One of these stands under each side of a wafer boat's far end, carries it on a furnace support or a loading paddle, and passes current along a row of electrode ears. Outward from the boat's middle and up from the support, the 13 x 42 mm landing centres at 130 mm; the paddle needs a flat ledge 21 mm up, from 63.5 to 193.5 mm; two ears to be gripped, 2.5 ±0.01 mm thick and 31 to 66 mm up, centre at 108 and 135 mm; the next ears face it at 82.25 and 160.75 mm; and two 8 mm rods cross 41 mm up, 11 mm either side of the landing's middle, pulling 150 N each. It may bear 230 N in a diagonal landing and slides as the boat grows, at 20 to 550 °C in silane, ammonia plasma and hydrofluoric acid, without metal; 2,000 a year.

Support, paddle and ears set three levels, and the foot is built up from them: a toe to 21 mm, a flange to 31 mm, and a body as high as the ears. I mill it from solid purified graphite, which conducts, bears the acid and can slide bare on the support.

The body is 78.5 mm wide and fills the space between the next ears. Two sawn slots, 2.51 ±0.015 mm wide and open at the top, take the gripped ears, and the rods bend them shut.

Under the inner slot only the flange's 10 mm is left. With all 230 N at the flange's inner edge, 45.8 mm away, and no help from the clamped ear, it sees 230 x 45.8 / (42 x 10² / 6) = 15 MPa, against 58 MPa for the grade in bending.

The toe widens from 13 mm at the sole to about 33 mm at the flange, where a sideways push bends it most, and 3.5 mm radii ease its root. The foot is symmetrical along the boat, so the same piece, turned round, serves the other side.

The model, in OpenSCAD:

```openscad
// Far foot. The origin is 121.5 mm out from the boat's middle, 48.5 mm up from the support and midway between the rods.

$fn = 96;
eps = 0.01;

PLATE_T = 2.5;
GAP = 11;
PITCH = PLATE_T + GAP;
EDGE = 10;
EAR_H = 35;
ROD_STEP = 22;
ROD_HOLE = 8.4;
BLOCK_L = ROD_STEP + 2 * EDGE;
SMALL_R = 2;
FOOT_W = 6 * PITCH - PLATE_T;
ROD_Z = EDGE - EAR_H / 2;
SLOT_W = PLATE_T + 0.01;  // plates are picked for 0 to 0.02 of play; the rods bend the slot shut, with 30 N or more on its ear
FOOT_STATION = 9;
FLANGE_X = 63.5;
FLANGE_W = 130;
FLANGE_T = 10;
TOE_X = 130;
TOE_W = 13;
TOE_H = 21;
TOE_LAND = 2.5;
TOE_OUTER = 25;  // the flanks' angles from upright
TOE_INNER = 30;
TOE_R = 3.5;
TOE_CHAMFER = 2;
TOE_RUN_OUT = 2.5;  // the chamfer ends in the cutter's cone
FOOT_H = FLANGE_T + TOE_H;

inner = FLANGE_X - FOOT_STATION * PITCH;
outer = inner + FLANGE_W;
toe = TOE_X - TOE_W / 2 - FOOT_STATION * PITCH;
top = EAR_H / 2;
under = -top - FLANGE_T;
sole = -top - FOOT_H;

// Corners (x, z) of toe, then flange; +x is outward.
corners = [
    [toe - (TOE_H - TOE_LAND) * tan(TOE_INNER), under],
    [toe, sole + TOE_LAND],
    [toe, sole],
    [toe + TOE_W, sole],
    [toe + TOE_W + TOE_H * tan(TOE_OUTER), under],
    [outer, under],
    [outer, -top],
    [inner, -top],
    [inner, under]
];

// The line beside the toe's inner flank that its chamfers follow; they run out under the flange.
flank = corners[1] - corners[0];
beside = [TOE_CHAMFER - TOE_RUN_OUT, 0];
lead = [
    corners[2] + beside,
    corners[1] + beside,
    corners[0] + beside + flank / norm(flank) * (TOE_RUN_OUT + 1)
];

function arc(centre, r, from, to, steps = 24) =
    [for (i = [0 : steps]) let (a = from + (to - from) * i / steps) centre + r * [cos(a), sin(a)]];

// Flange and toe, with fillets where the toe's flanks meet the flange.
module flange_and_toe() {
    inner_centre = corners[0] + TOE_R * [-tan((90 - TOE_INNER) / 2), -1];
    outer_centre = corners[4] + TOE_R * [tan((90 - TOE_OUTER) / 2), -1];
    polygon(concat(
        arc(inner_centre, TOE_R, 90, TOE_INNER),
        [corners[1], corners[2], corners[3]],
        arc(outer_centre, TOE_R, 180 - TOE_OUTER, 90),
        [corners[5], corners[6], corners[7], corners[8]]
    ));
}

module outline() {
    difference() {
        union() {
            flange_and_toe();
            translate([-FOOT_W / 2, -top - FLANGE_T / 2])
                square([FOOT_W, EAR_H + FLANGE_T / 2]);
        }
        for (x = [-PITCH, PITCH])
            translate([x - SLOT_W / 2, -top])
                square([SLOT_W, EAR_H + eps]);
    }
}

// Rounds the body's top edge on the +y side.
module top_rounding() {
    rotate([90, 0, 90])
        linear_extrude(FOOT_W + 2 * eps, center = true)
            translate([BLOCK_L / 2 - SMALL_R, top - SMALL_R])
                difference() {
                    square(SMALL_R + eps);
                    circle(SMALL_R);
                }
}

// Chamfers the toe's inner flank on the +y side.
module toe_chamfer() {
    depth = (TOE_CHAMFER + TOE_RUN_OUT) / 2;
    rotate([90, 0, 0])
        for (i = [0 : len(lead) - 2])
            hull()
                for (spot = [lead[i], lead[i + 1]])
                    translate([spot[0], spot[1], -BLOCK_L / 2 - eps])
                        cylinder(h = depth + eps, r1 = TOE_RUN_OUT + eps, r2 = TOE_RUN_OUT - depth);
}

difference() {
    rotate([90, 0, 0])
        linear_extrude(BLOCK_L, center = true)
            outline();

    for (side = [0, 1])
        mirror([0, side, 0]) {
            top_rounding();
            toe_chamfer();
        }

    for (y = [-ROD_STEP / 2, ROD_STEP / 2])
        translate([0, y, ROD_Z])
            rotate([0, 90, 0])
                cylinder(h = FOOT_W + 2 * eps, d = ROD_HOLE, center = true);
}
```
